This pinion takes the torque of an upright servo down into a grease-filled gear case. Measure everything upward from the lower face of its teeth.

- It meshes with a 35-tooth idler, module 2.5, 20°, 76.25 mm away, whose teeth span 1 to 27 mm.
- A 6010 bearing (50 x 80 x 16) carries it from 41 to 57 mm. It must be held on the pinion from both sides; a DIN 471 50 x 2 circlip is in stock.
- A 50 x 72 x 8 lip seal sits from 65 to 73 mm. No grease may pass it, or reach the motor through the pinion.
- The motor shaft is 35 mm with a 10 x 8 x 50 key. It reaches down to 56 mm; its shoulder is at 125 mm.
- The teeth must enter through a 74 mm hole.

Torque is 18.6 N m rated and 44 N m peak, reversing, at up to 2,020 rpm. We hob teeth but don't grind them. 200 a year.

The centre distance gives 2 × 76.25 / 2.5 − 35 = 26 teeth. Their tips are 70 mm across and pass the 74 mm hole. The face is 28 mm, 1 mm past the idler at each side.

At peak the teeth push with 44 / 0.0325 = 1.35 kN. Flank pressure is about 190 × 2.5 × √(1,354 / (26 × 65) × 1.74) = 560 MPa, which I judge bearable for 42CrMo4 at 30 HRC. So the bar comes tempered, and teeth are hobbed last on ground seats, with no quench to distort them.

Teeth and sleeve are one piece, 124.8 mm long, which stops 0.2 mm short of the motor's shoulder. A 56 mm shoulder and a circlip groove hold the bearing on a 50.01 mm journal. The same ground journal runs on under the seal, then tapers to let the lip slide on.

Tempered alone, that journal would be too soft for the seal. At 2,020 rpm the lip rubs at π × 0.05 × 2,020 / 60 = 5.3 m/s; above 4 m/s seal makers ask for 55 HRC, and the tempered bar has 30, so the lip would wear a groove and let grease by. So I have it induction-hardened from 63 to 73 mm, to at least 55 HRC and 0.5 to 2 mm deep after grinding. This is done before the keyway is broached, the seats are ground and the teeth hobbed, so it distorts none of them. The keyway's corners stay 3.6 mm under the journal's surface, so the broach cuts only soft steel.

The keyway is broached right through the 35 mm bore, so grease could climb it. A 47 mm recess, 7 mm deep, at the toothed end takes a press-in cap that closes it.

CAD program (build123d, mm):

```python
"""Turn pinion."""

import math
from collections import namedtuple
from build123d import *

LEAD_IN, END_PLAY = 0.8, 0.2  # chamfer of seats and spigots; room over a piece that two faces shut in
Servo = namedtuple("Servo", "frame flange body length cap notch pilot pilot_h circle screw shaft shaft_l shoulder end_screw key")
SERVO_180 = Servo(180, 18, 209, 271, 126, 61, 114.3, 3.2, 200, 12, 35, 79, 10, 12, (10, 8, 50))
KEY_SEATS = {6: (3.5, 2.8), 8: (4, 3.3), 10: (5, 3.3)}  # DIN 6885: depth in shaft and hub
TURRET_H = 90
TURN_MODULE = 2.5
TURN_TEETH = 26
BACKLASH = 0.12
TURN_PINION_W = 28
TURN_PINION_Z = 41
BEARING_6010 = (50, 80, 16)
BEARING_SUNK = 8
CLIP_GROOVE = 47
CLIP_SLOT = 2.15
END_CAP = (47, 7)
STAND_H = 86
STAND_SEAL_Z = 24
UP = (0, 0, 1)


def turned(profile, x=0):
    """A solid of revolution about an upright axis through (x, 0); profile: (r, z) or (r, z, corner radius)."""
    with BuildPart() as solid:
        with BuildSketch(Plane.XZ) as section:
            with BuildLine():
                Polyline([(x + p[0], p[1]) for p in profile], close=True)
            make_face()
            for r, z, radius in (p for p in profile if len(p) == 3):
                fillet(section.vertices().sort_by_distance((x + r, z, 0))[0], radius)
        revolve(axis=Axis((x, 0, 0), UP))
    return solid.part


def ring(bore, d, z0, z1, x=0):
    return turned([(bore / 2, z0), (d / 2, z0), (d / 2, z1), (bore / 2, z1)], x)


def cut_teeth(module, teeth, width):
    """Extrudes an involute spur gear of 20 degrees, with a tooth on +x, into the part that is being built."""
    pitch_r, angle = module * teeth / 2, math.radians(20)
    base_r, root_r, tip_r = pitch_r * math.cos(angle), pitch_r - 1.25 * module, pitch_r + module
    radii = [max(base_r, root_r) + (tip_r - max(base_r, root_r)) * (k / 4) ** 1.5 for k in range(5)]

    def point(r, tooth, side):
        roll = math.acos(min(base_r / r, 1))
        half = (math.pi * module - BACKLASH) / (4 * pitch_r) + math.tan(angle) - angle - math.tan(roll) + roll
        return Vector(r, 0).rotate(Axis.Z, 360 * tooth / teeth + side * math.degrees(half))

    edges = []
    for k in range(teeth):
        for side in (-1, 1):
            edges.append(Edge.make_spline([point(r, k, side) for r in radii]))
            if root_r < base_r:
                edges.append(Edge.make_line(point(root_r, k, side), point(base_r, k, side)))
        edges.append(Edge.make_three_point_arc(point(tip_r, k, -1), point(tip_r, k, 0), point(tip_r, k, 1)))
        edges.append(Edge.make_line(point(root_r, k, 1), point(root_r, k + 1, -1)))
    extrude(Face(Wire(edges)), width, dir=UP)


def keyway(bore, key, z0, z1):
    """A DIN 6885 hub keyway on +x."""
    with Locations((0, 0, z0)):
        Box(bore / 2 + KEY_SEATS[key[0]][1], key[0], z1 - z0, align=(Align.MIN, Align.CENTER, Align.MIN), mode=Mode.SUBTRACT)


def eased_bore(d, length):
    return [(d / 2 + LEAD_IN, 0), (d / 2, LEAD_IN), (d / 2, length - LEAD_IN), (d / 2 + LEAD_IN, length)]


def hollow(profile):
    return turned([(0, profile[0][1]), *profile, (0, profile[-1][1])])


TURN_PINION_L = TURRET_H + STAND_H - SERVO_180.shoulder - END_PLAY - TURN_PINION_Z
JOURNAL_Z, JOURNAL_R = TURRET_H - BEARING_SUNK - TURN_PINION_Z, BEARING_6010[0] / 2 + 0.005
CLIP_Z, JOURNAL_TOP = JOURNAL_Z + BEARING_6010[2], TURRET_H + STAND_SEAL_Z + 2 - TURN_PINION_Z
TURN_PINION_OUTSIDE = [(JOURNAL_R + 3, TURN_PINION_W), (JOURNAL_R + 3, JOURNAL_Z), (JOURNAL_R, JOURNAL_Z), (JOURNAL_R, JOURNAL_TOP - 2), (JOURNAL_R - 0.5, JOURNAL_TOP),
                       (JOURNAL_R - 0.5, TURN_PINION_L - 4), (JOURNAL_R - 2, TURN_PINION_L)]  # the tip's taper opens the seal's lip, which runs on a track induction-hardened from 63 to 73 mm
TURN_PINION_INSIDE = [*eased_bore(END_CAP[0], 0)[:2], (END_CAP[0] / 2, END_CAP[1]), (SERVO_180.shaft / 2, END_CAP[1]), *eased_bore(SERVO_180.shaft, TURN_PINION_L)[2:]]

with BuildPart() as pinion:
    cut_teeth(TURN_MODULE, TURN_TEETH, TURN_PINION_W)
    add(hollow(TURN_PINION_OUTSIDE))
    add([hollow(TURN_PINION_INSIDE), ring(CLIP_GROOVE, 2 * JOURNAL_R + 1, CLIP_Z, CLIP_Z + CLIP_SLOT)], mode=Mode.SUBTRACT)
    keyway(SERVO_180.shaft, SERVO_180.key, 0, TURN_PINION_L)

result = pinion.part
```
